- Carry one end of a robot servo's control board under an aluminium deck, and lead the motor driver's heat into that deck.
- Board and deck are parallel, 20 mm apart.
- M3 screws come through both, on the same two axes, 32 mm apart. They reach in by 4.4 mm from the board and 5 mm from the deck.
- The driver's heat arrives at the board's back midway between the two screw axes, through a soft pad of 21 x 6 x 1 mm that should be squeezed by about a fifth.
- Bare tracks cross the board's back within 12 mm of that midpoint.
- Across the line of screws, the motor's can is 5.4 mm away on one side and a bearing boss 4.5 mm on the other.
- Along that line, 48 mm is free. Dry and enclosed; 1,500 a year.

A solid block does both jobs, as spacer and as heat path. Flat bar of 6063-T6 conducts well and already has the right thickness, so the block is sawn from it, then milled and tapped.

It measures 40 x 8 x 20 mm. At 8 mm thick it stands clear of the motor and the bearing boss. Its resistance is only about 0.02 / (200 x 0.00032) = 0.3 K/W. The pad, at 0.0008 / (3 x 0.000126) = 2.1 K/W for a 3 W/mK grade, makes up most of the rise from deck to board.

The pad lies in a milled pocket, 0.8 mm deep and 0.2 mm larger all round. Tightening the board squeezes the pad from 1 to 0.8 mm, whatever the screw torque. Round the pocket, the middle 25 mm of the face is cut back by 0.3 mm to stay off the tracks, and the block bears on the board only near its screws.

Each screw axis has one 2.5 mm hole right through, tapped M3 for 8 mm from both ends.

The part in CadQuery (millimetres):

```python
"""Heat sink. Carries one end of the control board and leads the motor driver's heat into the deck; z = 0 bears on the board."""

import cadquery as cq

ON_BASE = (True, True, False)
M3 = 3
STANDOFF_L = 20
SINK_W = 40
SINK_T = 8
SINK_SCREW_X = 16
SINK_THREAD_L = 8
SINK_RELIEF_W, SINK_RELIEF_DEPTH = 25, 0.3  # keeps the sink off the board's tracks
PAD_W = 21
PAD_L = 6
PAD_PLAY = 0.2
PAD_ROOM_DEPTH = 0.8
PAD_ROOM_R = 1.6
M3_PITCH = 0.5

sink = cq.Workplane("XY").box(SINK_W, SINK_T, STANDOFF_L, centered=ON_BASE)
relief = cq.Workplane("XY").box(SINK_RELIEF_W, SINK_T, SINK_RELIEF_DEPTH, centered=ON_BASE)
pad_room = (
    cq.Workplane("XY")
    .rect(PAD_W + 2 * PAD_PLAY, PAD_L + 2 * PAD_PLAY)
    .extrude(PAD_ROOM_DEPTH)
    .edges("|Z")
    .fillet(PAD_ROOM_R)
)
sink = sink.cut(relief).cut(pad_room)

# M3 from both ends, for the board's screws and those in the deck
screws = cq.Workplane("XY").rarray(2 * SINK_SCREW_X, 1, 2, 1)
holes = screws.circle((M3 - M3_PITCH) / 2).extrude(STANDOFF_L)
threads = screws.circle(M3 / 2).extrude(SINK_THREAD_L)
sink = (
    sink.cut(holes)
    .cut(threads)
    .cut(threads.translate((0, 0, STANDOFF_L - SINK_THREAD_L)))
)

result = sink
```
